Closed round case at the end of a robot's tool. It holds a laboratory's self-contained instrument, 80 mm across and 40 mm high, without a cable. Laboratories may ask for changes between batches; 1,000 a year in all.

Datum: centre of the case, its axis z; y points to the arm.
- Tool elbow: a flat round face, 56 mm across, at y = 70, with a spigot 35.7 mm across and 11 mm long. Two 2.9 mm tapping screws come through it at x = ±23. The spigot's wall also takes tapping screws.
- Pressing pad: bonded at -x to a cylinder of 114 mm, covering about 80 × 50 mm.
- Lid: a 110 × 3 mm disc with four holes at 51 mm radius, at 45° to the axes. It should lie below the rim.
- Load: 30 N in any direction, so about 2 N·m at the elbow's face. Dry indoor air.

Changes between batches speak against a mould, and so does the shape: the neck is about 16 mm thick beside 3 mm walls and would sink as it cooled. So it is milled from solid ABS, which is light, easy to cut and bonds well to the pad.

- The outside is the pad's 114 mm cylinder, 56 mm high. A neck of 56 mm width runs to the elbow, with 18 mm fillets where it joins.
- The pocket leaves a 3 mm wall and floor. Its corners have at least 8.5 mm of radius, so a stout cutter can reach the bottom. Between the lid's bosses about 93 mm stays free, and under the lid 47.5 mm. Bare, the pocket would leave the instrument 6.5 mm of play on each side at the bosses and 7.5 mm in height, and it would knock about as the arm moves. So two pieces of foam are supplied with each case. A ring of polyethylene foam, 40 mm high, is cut to the pocket's outline with a 79 mm hole, and grips the instrument by 0.5 mm all round. On top lies a disc of soft foam, 90 mm across and 10 mm thick, which the lid presses to 7.5 mm. For a smaller instrument only the foam changes.
- A 36 mm bore, 12 mm deep, takes the spigot. Two screws pull the elbow against the face, and four from the sides pass into the spigot and share the bending.
- The lid's recess is 5.5 mm deep, so the lid lies 2.5 mm below the rim.

The model, in CadQuery:

```python
"""Tool holder."""

import math
import cadquery as cq

BEND_D = 56
BEND_SPIGOT = 36
HOLDER_D, HOLDER_HIGH, HOLDER_AT, HOLDER_WALL, HOLDER_LID, LID_SINK = 114, 56, 70, 3, 3, 2.5
PILOT = {2.2: 1.7, 2.9: 2.3}  # for tapping screws


def polar(r, angle):
    return r * math.cos(math.radians(angle)), r * math.sin(math.radians(angle))


LID_SCREWS = [polar(HOLDER_D / 2 - 6, 45 + 90 * k) for k in range(4)]


def holder_body():
    return (
        cq.Workplane("XY")
        .circle(HOLDER_D / 2)
        .extrude(half, both=True)
        .union(cq.Workplane("XY").center(0, HOLDER_AT / 2).rect(BEND_D, HOLDER_AT).extrude(half, both=True))
        .edges("|Z")
        .edges(cq.selectors.BoxSelector((-BEND_D / 2 - 1, 10, -1), (BEND_D / 2 + 1, HOLDER_D / 2, 1)))
        .fillet(18)
    )


def holder_pocket():
    """Wider than the instrument, for the foam ring that holds it."""
    wall, at, boss, blend = HOLDER_D / 2 - HOLDER_WALL, HOLDER_D / 2 - 6, 4.5, 8.5

    # each screw boss runs into the wall through a blend on either side
    reach = wall - blend
    turn = math.degrees(math.acos((reach**2 + at**2 - (boss + blend) ** 2) / (2 * reach * at)))
    x, y = polar(reach, turn)
    share = boss / (boss + blend)
    x, y = at + (x - at) * share, y * share
    r, spread = math.hypot(x, y), math.degrees(math.atan2(y, x))

    pocket = (
        cq.Workplane("XY", origin=(0, 0, HOLDER_WALL - half))
        .moveTo(*polar(wall, turn - 45))
        .threePointArc((wall, 0), polar(wall, 45 - turn))
    )
    for k in range(4):
        angle = 45 + 90 * k
        pocket = (
            pocket.tangentArcPoint(polar(r, angle - spread), relative=False)
            .tangentArcPoint(polar(r, angle + spread), relative=False)
            .tangentArcPoint(polar(wall, angle + turn), relative=False)
        )
        if k < 3:
            pocket = pocket.threePointArc(polar(wall, angle + 45), polar(wall, angle + 90 - turn))
    return pocket.close().extrude(HOLDER_HIGH)


half = HOLDER_HIGH / 2
top = cq.Workplane("XY", origin=(0, 0, half))
neck = cq.Workplane("ZX", origin=(0, HOLDER_AT, 0))

holder = (
    holder_body()
    .cut(holder_pocket())
    .cut(top.circle(HOLDER_D / 2 - 1.8).extrude(-HOLDER_LID - LID_SINK))
    .cut(neck.circle(BEND_SPIGOT / 2).extrude(-12))
    .copyWorkplane(top)
    .pushPoints(LID_SCREWS)
    .hole(PILOT[2.9], 13 + LID_SINK)
    .copyWorkplane(neck)
    .pushPoints([(0, 23), (0, -23)])
    .hole(PILOT[2.9], 11)
)
for side in (1, -1):
    flank = cq.Workplane(cq.Plane((side * BEND_D / 2, HOLDER_AT - 6, 0), (0, 1, 0), (side, 0, 0)))
    holder = holder.copyWorkplane(flank).pushPoints([(0, 9), (0, -9)]).cboreHole(3.3, 6, 1, 15)

result = holder
```
